Each side of our robot's head has an upper mask and a separate cheek below it, and the cheek has no support of its own. Please design the ear-like piece that hangs the cheek from the mask and gives the head its outline from the side.

Measure back and up from the head's nod axis. Mask and cheek present flat side walls in one plane. The mask's wall ends at height 94.8 mm, and the cheek's starts at 94.2. The mask has M3 nuts at 6 and 30 mm back, height 109; the cheek has them at 6 and 30 mm back, height 83.

The cheek weighs about 20 g and must keep its gap even while the head nods 30° each way. The piece should rise above the mask, whose highest point is at 169 mm. People stand close to it. Indoors; 200 a year, two per robot.

Both walls lie in one plane, so a flat plate laid across the gap is enough. It is laser-cut from 2 mm 5052-H32. Being flat, the same blank serves left and right when turned over, and one drawing covers all 200.

Four 3.6 mm holes match the nuts, two in each wall. A single screw per wall would let the cheek swing; two hold its angle. The holes leave an M3 screw 0.3 mm to each side, with which the fitter evens out the 0.6 mm gap before tightening. The cheek's 0.2 N is nothing to a plate of this section.

The outline is free, so it makes the ear: about 52 mm wide, from height 61 to a peak at 184, which is 15 mm above the mask. Since people come close, every corner is rounded, from 4 mm at the front foot to 30 mm at the back, with 5 mm on the peak.

CAD program (FreeCAD, mm):

```python
"""Fin."""

import math

import FreeCAD as App
import Part
from FreeCAD import Vector

PLATE = 2
CLEAR_M3 = 3.6
FIN = [(-8, 72, 4), (-8, 150, 20), (26, 188, 5), (44, 150, 30), (42, 82, 10), (18, 60, 6)]  # the outline from the side
FIN_SCREWS_Y, FIN_SCREWS_Z = (6, 30), (109, 83)


def rounded_polygon(points):
    """A face in the YZ plane; the third number rounds that corner."""
    corners = [Vector(0, y, z) for y, z, _ in points]
    arcs = []
    for i, (_, _, radius) in enumerate(points):
        corner = corners[i]
        to_previous = (corners[i - 1] - corner).normalize()
        to_next = (corners[(i + 1) % len(corners)] - corner).normalize()
        inward = (to_previous + to_next).normalize()
        half_angle = to_previous.getAngle(to_next) / 2
        setback = radius / math.tan(half_angle)
        start = corner + to_previous * setback
        middle = corner + inward * (radius / math.sin(half_angle) - radius)
        end = corner + to_next * setback
        arcs.append((start, middle, end))

    edges = []
    for arc, following in zip(arcs, [*arcs[1:], arcs[0]]):
        edges.append(Part.Arc(*arc).toShape())
        edges.append(Part.LineSegment(arc[2], following[0]).toShape())
    return Part.Face(Part.Wire(edges))


fin = rounded_polygon(FIN).extrude(Vector(PLATE, 0, 0))
screws = [
    Part.makeCylinder(CLEAR_M3 / 2, PLATE, Vector(0, y, z), Vector(1, 0, 0))
    for y in FIN_SCREWS_Y
    for z in FIN_SCREWS_Z
]

result = fin.cut(screws)
Part.show(result)
```
